A drone's landing leg is a 6061 aluminium tube, 25.4 mm outside and 21.2 mm inside, that slides up into a socket bore of 25.55 mm past an O-ring in the socket's mouth. This part shuts the tube's upper end against sea water and gives the leg's only retaining screw something to bite on. The screw is an M5 x 16 whose head seats 15.75 mm from the leg's axis; it enters square to the tube, 34 mm below its end, and draws the leg against the bore. The socket bore ends 3 mm above the tube's end. We need 96 a year.

The tube's 2.1 mm wall is too thin for a thread that is undone at every leg change, so the plug brings the thread. It is turned from 6061, like the tube, and bonded in: a 20.8 mm shank leaves 0.2 mm a side for adhesive at the tube's nominal bore. A shank of 21.1 mm would suit only that bore: a wall 0.1 mm too thick, which drawn tube may have, narrows the bore to 21.0 mm, and such a shank is then 0.1 mm too big to enter. Ours still has 0.1 mm a side there, so the tubes needn't be measured first. The adhesive is a gap-filling epoxy. Off centre, the head could stand 0.2 mm proud of the tube, and the socket bore has only 0.15 mm to spare; so tube and plug are held down in a V-block while the epoxy cures, which keeps the head flush.

The screw's end reaches just past the axis, which gives 10.65 mm of engagement, over twice its diameter. The thread is 13 mm deep and its core hole stops inside the shank, so water that passes the screw cannot get into the tube.

A 3 mm head covers the tube's cut end and fills the space that the socket leaves. Its edge tapers by 1 mm, so it leads the leg through the O-ring instead of cutting it. A 16 mm hollow, 26 mm deep from the top, takes out 14 g and ends 8.5 mm short of the thread.

CAD program (build123d, mm):

```python
"""Leg plug. Bonded into the leg's top: it shuts the tube and takes the leg's screw.
z = 0 is the head's top, 3 mm above the tube's end. LEG_START (the head's top) and LEG_SCREW_AT count down the leg from the drone's frame."""

from build123d import *

PITCH = {2.5: 0.45, 3: 0.5, 4: 0.7, 5: 0.8, 6: 1}
LEG_D = 25.4
LEG_WALL = 2.1
LEG_START = 35
LEG_SCREW_AT = 72
LEG_PLUG_D, LEG_PLUG_L, LEG_PLUG_HOLLOW, LEG_PLUG_THREAD = LEG_D - 2 * LEG_WALL - 0.4, 46, (16, 26), 13  # hollow: diameter, depth; the shank's play lets it into a tube with a thick wall, and epoxy fills it
LEG_PLUG_HEAD = 3
LEG_PLUG_TAPER = 1
LEAD_IN = 0.5
HIGH = (Align.CENTER, Align.CENTER, Align.MAX)


def hole(d, depth):
    """Drills down from the current locations."""
    Cylinder(d / 2, depth, align=HIGH, mode=Mode.SUBTRACT)


def tapped(d, depth):
    """A blind thread, with its core hole 1.5 pitches deeper."""
    hole(d, depth)
    hole(d - PITCH[d], depth + 1.5 * PITCH[d])


def turned(profile):
    """The solid that a half section (radius, z) sweeps about z."""
    with BuildPart() as solid:
        with BuildSketch(Plane.XZ):
            Polygon(*profile, align=None)
        revolve(axis=Axis.Z)
    return solid.part


def leg_plug_profile():
    """The shank from its end, and the head from its top."""
    shank, head = LEG_PLUG_D / 2, LEG_D / 2
    return ([(shank - LEAD_IN, -LEG_PLUG_L), (shank, LEAD_IN - LEG_PLUG_L), (shank, -LEG_PLUG_HEAD), (head, -LEG_PLUG_HEAD)],
            [(head - LEG_PLUG_TAPER, 0), (head, -2 * LEG_PLUG_TAPER)])


shank, head = leg_plug_profile()
with BuildPart() as plug:
    add(turned([(0, -LEG_PLUG_L), *shank, *head[::-1], (0, 0)]))
    hole(*LEG_PLUG_HOLLOW)
    with Locations(Pos(LEG_PLUG_D / 2, 0, LEG_START - LEG_SCREW_AT) * Rot(0, 90, 0)):
        tapped(5, LEG_PLUG_THREAD)

result = plug.part
```
